This arm is one half of a pair of jewellers' pliers: jaw in front, handle behind, on opposite sides of the centre line. Datum is the pivot, jaws shut.

A second arm crosses it and swings 35 degrees. Its middle is a tongue 3.96 mm thick, which our arm must guide on both faces. Beyond 10.8 mm from the pivot that arm is up to 8 mm thick, and it is one piece. A 3 mm rivet joins them, with 5 mm, 90 degree countersunk heads flush at 8 mm overall.

The jaw ends 44.5 mm ahead; both tips together enter a 3 mm ring. A return leaf, 0.6 x 4.5 mm, is fixed by a 1.6 mm rivet 13.3 mm out and 44.4 mm behind, on a line splayed 29 degrees. It bows about 1 mm toward the handle. A soft sleeve is pushed on from the rear.

Load: 150 N at 100 mm behind. Damp, traces of acid, no flaking. 30,000 a year.

The tongue wants a face on each side, so the middle becomes a box 13 mm wide and 8 mm thick, with a 4 mm slot between 2 mm cheeks. Cheeks that thin can be spread hot to let the thick arm through, then closed. They end in 10.5 mm arcs, 0.3 mm clear of the other arm.

Stainless 420 hardens and needs no plating. At this volume the arm is drop forged, then milled. An oval handle and a half-cone jaw leave the dies easily. The slot is sunk from both sides with a 28 mm disc cutter, which keeps the necks solid.

The leaf gets a flat seat, with a 1.2 mm relief in front for its bow. With 337 N on the tip, the jaw 3 mm behind it sees 337 x 3 / 0.84 mm³ = about 1,200 MPa, just under the steel's yield of about 1,250 MPa. The rivet hole is countersunk at the back.

The part in FreeCAD (millimetres):

```python
"""Outer arm. As it is slotted, and as it is again once its cheeks have been spread hot and closed on the tongue."""

import FreeCAD as App
import Part
from FreeCAD import Vector
from math import cos, radians, sin, sqrt

THICK = 8
TIP, TIP_W, JAW_BASE = 44.5, 1, 0
JAW_TAPER = 0.21  # width gained per length
TIP_T, JAW_RISE = 2.4, 0.15  # the tip's thickness, and what each side gains per length
ROOT_R = 0.8  # a cutter's radius at the root of the jaw face
BOX_W, BOX_R, CHAMFER = 13, 10.5, 0.6
PIVOT_HEAD = 5
PIVOT_D = 3
SLOT = 4
SLOT_R, SLOT_CUTS = 14, ((-11, 3), (11, -5))  # a disc cutter sinks in from each side, as far as these centres
NOTCH, NOTCH_R = Vector(-0.5, -BOX_R, 0), 2.5
SPLAY, SPLAY_Y, SPLAY_R = 29, -18.5, 25
KNEE_DOWN = 2.5  # the inner edge bends so far below the outer
SEAT_DOWN, SEAT_W = 26, 6.6  # from the shank's bend to the rivet; the handle's width there
SEAT_FRONT, SEAT_REAR, SEAT_R = 3.5, 4, 2.5
RELIEF, RELIEF_RUN = 1.2, 2  # before its seat the leaf stands free of the handle
RIVET_D = 1.6
RIVET_HEAD = 2.8
SHANK = ((-9, -11, 10, 14), (-13, -9, 6, 10.7), (-17, -7.8, 2.8, 8.8), (-22, -8.9, 0, 7.8), (-28, -12, -3, 7.2))
HANDLE = ((-34, -15.4, -6.6, 6.9), (-40, -18.7, -9.8, 6.8), (-47, -22, -13.5, 6.7), (-54, -24.6, -17, 6.6),
          (-61, -25.8, -19, 6.5), (-70, -26.2, -19.5, 6.3), (-82, -26, -19.4, 6), (-95, -25.3, -19.3, 5.4),
          (-108, -24.3, -19.4, 4.7), (-120, -23.4, -19.7, 3.7))
HANDLE_FULLNESS = 0.71

HALF = BOX_W / 2
CORNER_Y = sqrt(BOX_R**2 - HALF**2)
SEAT_TURN = radians(90 - SPLAY)
ALONG = Vector(cos(SEAT_TURN), sin(SEAT_TURN), 0)  # up the seat, towards the pivot
OFF = Vector(sin(SEAT_TURN), -cos(SEAT_TURN), 0)  # square to the seat, out of the arm
SEAT = Vector(-HALF, SPLAY_Y, 0) - ALONG * SEAT_DOWN + OFF * SEAT_W


def on_seat(along, off=0):
    return SEAT + ALONG * along + OFF * off


def jaw_width(y):
    return TIP_W + JAW_TAPER * (TIP - y)


def jaw_height(y):
    return TIP_T / 2 + JAW_RISE * (TIP - y)


def guide_curve(points):
    curve = Part.BSplineCurve()
    curve.interpolate(points)
    return curve


def point_at(guide, y):
    """Where a guide curve, running towards -Y, passes this y."""
    low, high = guide.FirstParameter, guide.LastParameter
    for _ in range(32):
        middle = (low + high) / 2
        if guide.value(middle).y > y:
            low = middle
        else:
            high = middle
    return guide.value((low + high) / 2)


def oval_bar(rows, fullness, steps=28):
    """A loft through evenly spaced ovals between two guide curves, and a round end."""
    back = guide_curve([Vector(outer, y, thick) for y, outer, _, thick in rows])
    belly = guide_curve([Vector(inner, y, thick) for y, _, inner, thick in rows])
    first, last, ovals = rows[0][0], rows[-1][0], []
    for y in (first + (last - first) * i / steps for i in range(steps + 1)):
        outer, inner = (point_at(guide, y) for guide in (back, belly))
        ovals.append((y, (outer.x + inner.x) / 2, (inner.x - outer.x) / 2, outer.z / 2))
    _, x, a, b = ovals[-1]
    dome = [(last - b * sin(turn), x, a * cos(turn), b * cos(turn)) for turn in map(radians, range(0, 90, 20))]
    half = [(1, 0), (fullness, fullness), (0, 1), (-fullness, fullness)]
    ring = half + [(-u, -v) for u, v in half]
    parameters = [float(i) for i in range(len(ring) + 1)]
    lofts = []
    for stretch in (ovals, dome):
        wires = []
        for y, x, a, b in stretch:
            points = [Vector(x + a * u, y, b * v) for u, v in ring]
            oval = Part.BSplineCurve()
            oval.interpolate(Points=points, PeriodicFlag=True, Parameters=parameters)
            wires.append(Part.Wire([oval.toShape()]))
        lofts.append(Part.makeLoft(wires, True, False, False, 8))
    return lofts[0].fuse(lofts[1])


def radius_arc(start, end, radius):
    """An arc that bulges to the left on its way from start to end."""
    chord = end - start
    sag = radius - sqrt(radius**2 - (chord.Length / 2)**2)
    middle = (start + end) * 0.5 + Vector(-chord.y, chord.x, 0) * (sag / chord.Length)
    return Part.Arc(start, middle, end).toShape()


def outline():
    """The flat sides of an arm. It stands clear of the jaw's back and of the handle, which are rounded."""
    knee, bend = on_seat(SEAT_DOWN - KNEE_DOWN, -RELIEF), Vector(-HALF, SPLAY_Y, 0)
    step, seat_end = on_seat(SEAT_FRONT + RELIEF_RUN, -RELIEF), on_seat(-SEAT_REAR)
    round_handle = [on_seat(-12, 4), Vector(0, -130, 0), Vector(-40, -130, 0), Vector(-40, -65, 0),
                    on_seat(-16, -SEAT_W)]
    front, root, heel = Vector(-HALF, CORNER_Y, 0), Vector(0, BOX_R, 0), Vector(HALF, -CORNER_Y, 0)
    jaw = Part.makePolygon([root, Vector(0, TIP, 0), Vector(HALF, TIP, 0), heel])
    shank = Part.makePolygon([NOTCH, knee, step, on_seat(SEAT_FRONT), seat_end, *round_handle, bend, front])
    plan = Part.Wire(
        jaw.Edges + [radius_arc(heel, NOTCH, BOX_R)] + shank.Edges + [radius_arc(front, root, BOX_R)]
    )
    plan.translate(Vector(0, 0, -THICK / 2))
    plate = Part.Face(plan).extrude(Vector(0, 0, THICK))
    for point, radius in ((root, ROOT_R), (NOTCH, NOTCH_R), (knee, SPLAY_R), (bend, SPLAY_R), (step, SEAT_R), (seat_end, SEAT_R)):
        corner = [edge for edge in plate.Edges if (edge.CenterOfMass - point).Length < 0.001]
        plate = plate.makeFillet(radius, corner)
    return plate


def rounded_form():
    """Handle, shank and the jaw's cone."""
    handle, shank_top = oval_bar(SHANK + HANDLE, HANDLE_FULLNESS), SHANK[0][0]
    ovals = []
    for y in (JAW_BASE, TIP + 2):
        width, height = jaw_width(y), jaw_height(y)
        # the longer axis comes first
        if width >= height:
            axes = Vector(-width, y, 0), Vector(0, y, -height)
        else:
            axes = Vector(0, y, -height), Vector(width, y, 0)
        ovals.append(Part.Wire([Part.Ellipse(*axes, Vector(0, y, 0)).toShape()]))
    jaw = Part.makeLoft(ovals, True, False, False, 8)
    box = Part.makeBox(2 * BOX_W, JAW_BASE - shank_top + 2, 2 * THICK, Vector(-BOX_W, shank_top - 1, -THICK))
    return box.fuse(handle).fuse(jaw)


def countersunk(point, direction, diameter, head, depth):
    """A cutter for a hole with a 90 degree countersink."""
    hole = Part.makeCylinder(diameter / 2, depth, point, direction)
    return hole.fuse(Part.makeCone(head / 2, 0, head / 2, point, direction))


def plain_arm():
    """This arm before its slot and its pivot hole are cut."""
    plate = outline()
    sides = [
        edge for edge in plate.Edges
        if abs(edge.CenterOfMass.z) > 1 and all(abs(abs(vertex.X) - HALF) < 0.001 for vertex in edge.Vertexes)
    ]
    arm = plate.makeChamfer(CHAMFER, sides).common(rounded_form())
    return arm.cut(countersunk(on_seat(0, -SEAT_W), OFF, RIVET_D, RIVET_HEAD, SEAT_W + 1))


arm = plain_arm()
discs = [Part.makeCylinder(SLOT_R, SLOT, Vector(x, y, -SLOT / 2)) for x, y in SLOT_CUTS]
arm = arm.cut(discs[0].fuse(discs[1]).removeSplitter())
for side in (1, -1):
    cheek = Vector(0, 0, side * THICK / 2)
    arm = arm.cut(countersunk(cheek, Vector(0, 0, -side), PIVOT_D, PIVOT_HEAD, THICK / 2))

result = arm
Part.show(result)
```
